A drone's removable cover has a hole through which a fixed antenna stands. Something must close the gap against rain, and let the cover lift off and go back on without care.

- Antenna: a smooth upright cylinder, 27.5 mm across.
- Hole: 30 mm across, seen from above, on the same axis.
- The cover's underside slopes 12.7° fore and aft at this place, and is nearly flat. The seal lies against it.
- The cover moves straight up and down along the antenna, at every battery change.
- Once shut, the cover can sit 0.5 mm off the antenna's axis fore and aft. Sideways only the hole's edge stops it, after 1.25 mm.
- The seal must touch the antenna equally all round and not push it sideways.
- Outdoor use, with sun and rain; 200 a year.

A thin rubber lip can wipe the antenna and still let the cover slide. I cut it from 0.5 mm EPDM sheet, which stands sun and rain, and bond it under the cover. Laser cutting needs no tool.

The ring is 39 mm outside, so about 4 mm of its width is left for the bond round the 30 mm hole. Across the slope the bore is 25.5 mm, 2 mm under the antenna, so that the lip keeps touching when the cover sits off centre.

The ring lies at 12.7°, so a round bore would look shorter from above. With the sheet's thickness counted, it would measure only 24.8 mm fore and aft, and would overlap the antenna there by 1.4 mm a side instead of 1 mm. I therefore draw the bore out to 26.3 mm in that direction. Seen along the antenna it is then 25.5 mm both ways.

A bore of 27.3 mm would slide more easily, but wouldn't keep the rain out. It would overlap the antenna by 0.1 mm a side, and by only about 0.02 mm on the diagonals, where the slot is fuller than an ellipse; a cover that sits 0.5 mm off would leave a gap. With 25.5 mm the lip overlaps by 1 mm a side, and by 0.9 mm on the diagonals. Folded up into the 1.25 mm gap round the antenna, it lets the cover stray by 0.75 mm at most, and so still touches all round. A 1 mm sheet would leave only 0.25 mm of that gap, and would push the antenna sideways when the cover sits 0.5 mm off.

The model, in CadQuery:

```python
"""Front antenna seal."""

import math
import cadquery as cq

DOME_WALL = 2.2
CHANNEL_SPHERE = 520
STUB_ANTENNAS = (-114, -9)
ANTENNA_SEAL = (25.5, 39, 0.5)  # bore, outside and thickness of the rubber lips under the dome, which wipe the stubs


def seal_lean(y):
    """How far the dome slopes at a stub antenna, in radians."""
    return math.asin(y / (CHANNEL_SPHERE - DOME_WALL - ANTENNA_SEAL[2] / 2))


lean = seal_lean(STUB_ANTENNAS[0])

bore, outside, thick = ANTENNA_SEAL
result = (
    cq.Workplane("XY")
    .circle(outside / 2)
    .slot2D(round(bore / math.cos(lean) + thick * abs(math.tan(lean)), 1), bore, 90)
    .extrude(thick)
)
```
